To tell how far two halves of a vehicle have rolled against each other, up to 15 degrees each way, an absolute encoder is driven from an acetal ring gear of 72 teeth, module 1.5, 20 degrees, 8 mm wide and thinned by 0.1 mm a tooth. The encoder's axis is 67.5 mm from the ring's; its 6 mm shaft has a flat from 1 to 16 mm beyond the ring's near face, and a bracket closes the space at 18. The reading must be good to 0.5 degrees in a closed, vibrating bay without oil, and 100 a year are made.

The centre distance and module leave one tooth count: 2 x 67.5 / 1.5 - 72 = 18. The ratio of 4 turns 15 degrees of roll into 60 at the encoder, so the whole range stays inside one turn and the reading remains absolute.

Brass runs dry against acetal and cuts freely. The blank is turned, reamed to 6 mm and parted from bar, then hobbed. The teeth are 8 mm wide, like the ring's, and thinned by 0.1 mm. Both gears together give 0.2 mm of play at the ring's 54 mm pitch radius, or 0.2 degrees of roll.

A 16 mm hub makes the whole pinion 16 mm long, 2 short of the bracket. An M4 set screw crosses the hub 12 mm from the toothed face, clear of the teeth, and bears on the shaft's flat. Thread lock keeps the screw from working loose, so vibration cannot turn the pinion on its shaft.

The model, in build123d:

```python
"""Encoder pinion."""

import math
from build123d import *

SIDES = (-1, 1)
MODULE = 1.5
PINION_TEETH = 18
GEAR_W = 8
BACKLASH = 0.1
PINION_HUB = 16
ENCODER_SHAFT = 6
X, Y, Z = Vector(1, 0, 0), Vector(0, 1, 0), Vector(0, 0, 1)
UP = (Align.CENTER, Align.CENTER, Align.MIN)


def at(x, y, z, up=Z, along=None):
    """A place whose z axis points along up, and whose x axis along along."""
    return Location(Plane((x, y, z), x_dir=along or (Y if abs(up.X) > 0.9 else X), z_dir=up))


def gear_outline(teeth):
    """Involute teeth of 20 degrees, the first on the x axis."""
    pitch, pressure = MODULE * teeth / 2, math.radians(20)
    base, root, tip = pitch * math.cos(pressure), pitch - 1.25 * MODULE, pitch + MODULE
    involute = lambda r: math.tan(a := math.acos(min(base / r, 1))) - a
    half = lambda r: (math.pi * MODULE / 2 - BACKLASH) / (2 * pitch) + involute(pitch) - involute(r)
    radii = [max(base, root) + (tip - max(base, root)) * k / 4 for k in range(5)]
    flank = lambda s, r: (r * math.cos(half(r)), s * r * math.sin(half(r)))
    with BuildSketch() as tooth:
        with BuildLine():
            for s in SIDES:
                Spline(*[flank(s, r) for r in radii])
            Polyline(flank(-1, radii[0]), flank(-1, root - 1), flank(1, root - 1), flank(1, radii[0]))
            ThreePointArc(flank(-1, tip), (tip, 0), flank(1, tip))
        make_face()
    with BuildSketch() as gear:
        Circle(root)
        with PolarLocations(0, teeth):
            add(tooth.sketch)
    return gear.sketch


with BuildPart() as part:
    extrude(gear_outline(PINION_TEETH), GEAR_W)
    Cylinder(PINION_HUB / 2, 2 * GEAR_W, align=UP)
    Hole(ENCODER_SHAFT / 2)
    with Locations(at(0, 0, 1.5 * GEAR_W, X)):
        Cylinder(4 / 2, PINION_HUB, align=UP, mode=Mode.SUBTRACT)

result = part.part
```
